Inside a brush unit, a folded sheet cover makes a long channel against the front face of a beam. Please design the partition that stands in the channel near the cover's end, holds up the cover's top edge there and guides the motor cable through.

Datum is the beam's front face and underside. The channel is 42.0 mm deep and 58.5 mm high inside, with 2 mm bend radii at its two outer corners. The beam has 5.5 mm holes at heights 15 and 45 mm, reached from inside the beam. The cover's top has a 4.5 mm hole 21 mm from the beam. The 6 mm cable passes 25 mm from the beam and 26 mm up, in a rubber grommet made for a 16 mm hole.

Only hands leaning on the cover load it. Splash water gets in. 240 a year, two per robot.

The part is a flat profile with threads in two edges, so the edges set the thickness. In 9.53 mm plate an M5 thread leaves 2.3 mm of metal on each side, enough to tap safely. I cut it by laser from 6061-T6 and then tap it: two M5 holes, 9.5 mm deep, toward the beam and one M4, 10 mm deep, under the cover's top.

The outline is 41.7 by 58.2 mm. Its top touches the cover's underside, so the M4 screw pulls the sheet onto metal and doesn't dish it. The foot and the front stay 0.3 mm clear for folding error. The two outer corners are rounded to 2.5 mm to pass inside the cover's bends.

The 16 mm cable hole lies between the threads and clears the nearest by almost 8 mm.

The model, in build123d:

```python
"""Bulkhead. Drawn in the robot's coordinates, Z up: the beam's front face is at X = 356, its underside at Z = 53, and the plate's middle at Y = 0."""

from math import acos, sin, tan
from build123d import *

GAUGE_16 = 1.52
PLATE_10 = 9.53
PITCH = {3: 0.5, 4: 0.7, 5: 0.8, 6: 1, 8: 1.25}
BEAM_X = 326
BEAM_W = 30
BEAM_Z = 83
BEAM_H = 60
BEAM_FACE, BEAM_TOP, BEAM_FOOT = BEAM_X + BEAM_W, BEAM_Z + BEAM_H / 2, BEAM_Z - BEAM_H / 2
SLOTS = (68, 98)
COVER_X = 399.5
COVER_MID = 377
CABLE_HOLE, CABLE_HOLE_D = (COVER_MID + 4, BEAM_Z - 4), 16  # in the bulkhead
X, Y, Z = Vector(1, 0, 0), Vector(0, 1, 0), Vector(0, 0, 1)


def outline(*corners):
    """A face through corners (u, v), or (u, v, radius) where they are rounded."""
    points, runs = [Vector(*c[:2]) for c in corners], []
    for k, (corner, p) in enumerate(zip(corners, points)):
        back, on = (points[k - 1] - p).normalized(), (points[(k + 1) % len(points)] - p).normalized()
        if len(corner) > 2 and corner[2]:
            half = acos(back.dot(on)) / 2
            reach = corner[2] / tan(half)
            runs.append((p + back * reach, p + (back + on).normalized() * (corner[2] / sin(half) - corner[2]), p + on * reach))
        else:
            runs.append((p,))
    edges = []
    for run, following in zip(runs, runs[1:] + runs[:1]):
        if len(run) == 3:
            edges.append(Edge.make_three_point_arc(*run))
        if (run[-1] - following[0]).length > 1e-6:
            edges.append(Edge.make_line(run[-1], following[0]))
    face = Face(Wire(edges))
    return face if face.normal_at().Z > 0 else -face


def across(face, y0, y1, mode=Mode.ADD):
    """Extrudes a side view (x, z) from y0 to y1."""
    extrude(Plane.XZ.offset(-y0) * face, y1 - y0, dir=Y, mode=mode)


def facing(point, way, side=None):
    """A place at the point whose Z points that way."""
    return Plane(point, x_dir=side or (Y if abs(way.X) > 0.9 else X), z_dir=way).location


def sink(profile, way, points):
    """Holes of one half section, sunk at the points into a face that looks that way."""
    with Locations(*[facing(p, way) for p in points]):
        add(Solid.revolve(Plane.XZ * outline(*profile), 360, Axis.Z), mode=Mode.SUBTRACT)


def drill(d, depth, way, points):
    sink([(0, 0), (d / 2, 0), (d / 2, -depth), (0, -depth)], way, points)


def tap(d, depth, way, points):
    """Blind threads, drilled three pitches deeper."""
    core, floor = (d - PITCH[d]) / 2, depth + 3 * PITCH[d]
    sink([(0, 0), (d / 2, 0), (d / 2, -depth), (core, -depth), (core, -floor), (0, -floor - 0.6 * core)], way, points)


def cover_room(x0):
    x1, top = COVER_X - GAUGE_16 - 0.3, BEAM_TOP - GAUGE_16
    return [(x0, BEAM_FOOT + 0.3), (x1, BEAM_FOOT + 0.3, 2.5), (x1, top, 2.5), (x0, top)]


with BuildPart() as bulkhead:
    across(outline(*cover_room(BEAM_FACE)), -PLATE_10 / 2, PLATE_10 / 2)
    drill(CABLE_HOLE_D, PLATE_10, Y, [(CABLE_HOLE[0], PLATE_10 / 2, CABLE_HOLE[1])])
    tap(5, 9.5, -X, [(BEAM_FACE, 0, z) for z in SLOTS])
    tap(4, 10, Z, [(COVER_MID, 0, BEAM_TOP - GAUGE_16)])

result = bulkhead.part
```
